This is the upright that carries a robot arm of 1750 mm reach. It stands on a sole plate whose top is 100 above the floor, and ends under a round cap plate, 260 across, whose underside is at 1261. Both are steel and coaxial with it.

A stop loads it with up to 1100 Nm of bending or twist. We want less than 0.5 mm of movement at the hand from its tilt.

Cables and a 12 mm air hose run inside. Heights are above the floor, and angles run anticlockwise from the right, with 270° at the front. Two cable pipes, 33.7 outside, enter at 450, at 90° and 270°. M20 × 1.5 hose glands sit at 1210 (270°) and 804 (225°). Accessories want M6 threads at 1130 (270°) and 415 (315°). We make 100 a year.

Stiffness decides the size, not strength. A steel tube of 244.5 × 6.3 has a second moment of area of 33 million mm⁴. Over its length of 1161, 1100 Nm tilts its top by 0.00018 rad, which moves the hand 0.32 mm at 1750. A tube of 150 with the same wall would give 1.4 mm. The bending stress is only about 4 MPa.

It must also be a tube that can be bought. One of 242 × 6 would be stiff enough, with 0.34 mm at the hand, but is no stock size; 244.5 × 6.3 is one. It is a little stiffer, and still leaves over 7 mm of the cap plate's rim for the weld.

The tube is S235, sawn square at both ends so that the plates sit flat for welding. Its 232 mm bore leaves plenty of room for hose and cables, and the round shape takes bending equally from every side as the arm turns.

The 6.3 mm wall also holds the threads: four turns for the M20 × 1.5 glands and six for the M6 screws, with no bosses welded on. The two pipes get 34 mm holes. All holes are drilled in one jig, which keeps their angles true to each other.

The model, in build123d:

```python
"""Column. z = 0 is its lower end, on the sole plate, 100 above the floor; the front is -y."""

import math
from functools import cache
from typing import NamedTuple
from build123d import *

MOUNT_Z = 1280  # the arm's foot above the floor
CORE = {3: 2.5, 4: 3.3, 5: 4.2, 6: 5, 8: 6.8, 10: 8.5, 12: 10.2, 16: 14}
DECK_Z = 85
COLUMN_D, COLUMN_WALL = 244.5, 6.3  # a stock tube
SOLE_T = 15
CAP_T = 19
COLUMN_Z = DECK_Z + SOLE_T
COLUMN_LEN = MOUNT_Z - CAP_T - COLUMN_Z
HOSE_Z = 1210
CONDUIT_Z = 450
COLUMN_SCREWS = ((270, 1130), (315, 415))  # angle and height of two threads for accessories, with their screws
VALVE_HEIGHT = 790
VALVE_PORT = (14, 20)


class Holes(NamedTuple):
    """A pattern of holes on a plane whose z points out of the work."""
    on: Plane
    spots: list
    d: float
    depth: float
    tap: float = 0  # depth of the thread; d is then its size
    sink: tuple = (0, 0)  # counterbore: diameter, depth
    ream: bool = False
    through: bool = False
    pitch: float = 0  # fine threads only
    slot: float = 0  # drawn out by this much, along the line to the plane's origin

    @property
    def core(self):
        return self.d - self.pitch if self.pitch else CORE[self.d] if self.tap else self.d


def polar(r, angle):
    return r * math.cos(math.radians(angle)), r * math.sin(math.radians(angle))


def tapped_through(on, spots, d, depth, pitch=0):
    return Holes(on, spots, d, depth, tap=depth, through=True, pitch=pitch)


def slot_outline(h, spot):
    with BuildSketch(h.on) as slot:
        with Locations(spot):
            SlotOverall(h.d + h.slot, h.d, rotation=math.degrees(math.atan2(spot[1], spot[0])))
    return slot.sketch


def outline(points, plane=Plane.XZ):
    """A face through points. A third number breaks that corner: a chamfer, or if negative a radius."""
    with BuildSketch() as sketch:
        Polygon(*[p[:2] for p in points], align=None)
        for x, y, size in (p for p in points if len(p) == 3):
            corner = sketch.vertices().sort_by_distance((x, y, 0))[0]
            chamfer(corner, size) if size > 0 else fillet(corner, -size)
    return plane * sketch.face()


def ring(inner, outer, low, high, edge=0):
    """Half section of a plain ring."""
    return outline([(*p, edge) if edge else p for p in ((inner, low), (outer, low), (outer, high), (inner, high))])


@cache
def hole_shape(d, core, depth, tap, sink, through):
    r, mouth = d / 2, max(sink[0], d) / 2
    points = [(0, 0), (mouth, 0)] + [(mouth, -sink[1]), (r, -sink[1])] * bool(sink[0])
    if tap and not through:
        points += [(r, -tap), (core / 2, -tap)]
    points += [(r, -depth), (0, -depth)] if through else [(core / 2, -depth), (0, -depth - core / 2 * math.tan(math.radians(20)))]
    return Solid.revolve(outline(points), 360, Axis.Z)


def drill(*patterns):
    """Cuts patterns of holes in the part that is being built."""
    for h in patterns:
        if h.slot:
            for spot in h.spots:
                extrude(slot_outline(h, spot), h.depth, dir=-h.on.z_dir, mode=Mode.SUBTRACT)
            continue
        with Locations([h.on.location * Pos(*spot) for spot in h.spots]):
            add(hole_shape(h.d, h.core, h.depth, h.tap, h.sink, h.through), mode=Mode.SUBTRACT)


AIR_GLAND = (225, VALVE_HEIGHT + VALVE_PORT[0])  # angle and height


def column_wall(angle, z):
    return Plane((*polar(COLUMN_D / 2, angle), z - COLUMN_Z), x_dir=(0, 0, 1), z_dir=(*polar(1, angle), 0))


def column_holes():
    return dict(glands=[tapped_through(column_wall(*spot), [(0, 0)], 20, COLUMN_WALL + 2, 1.5) for spot in ((270, HOSE_Z), AIR_GLAND)],
                screws=[tapped_through(column_wall(*spot), [(0, 0)], 6, COLUMN_WALL + 0.5) for spot in COLUMN_SCREWS],
                conduits=[Holes(column_wall(angle, CONDUIT_Z), [(0, 0)], 34, COLUMN_WALL + 3, through=True) for angle in (90, 270)])


@cache
def make_column():
    with BuildPart() as column:
        revolve(ring(COLUMN_D / 2 - COLUMN_WALL, COLUMN_D / 2, 0, COLUMN_LEN), Axis.Z)
        for patterns in column_holes().values():
            drill(*patterns)
    return column.part


result = make_column()
```
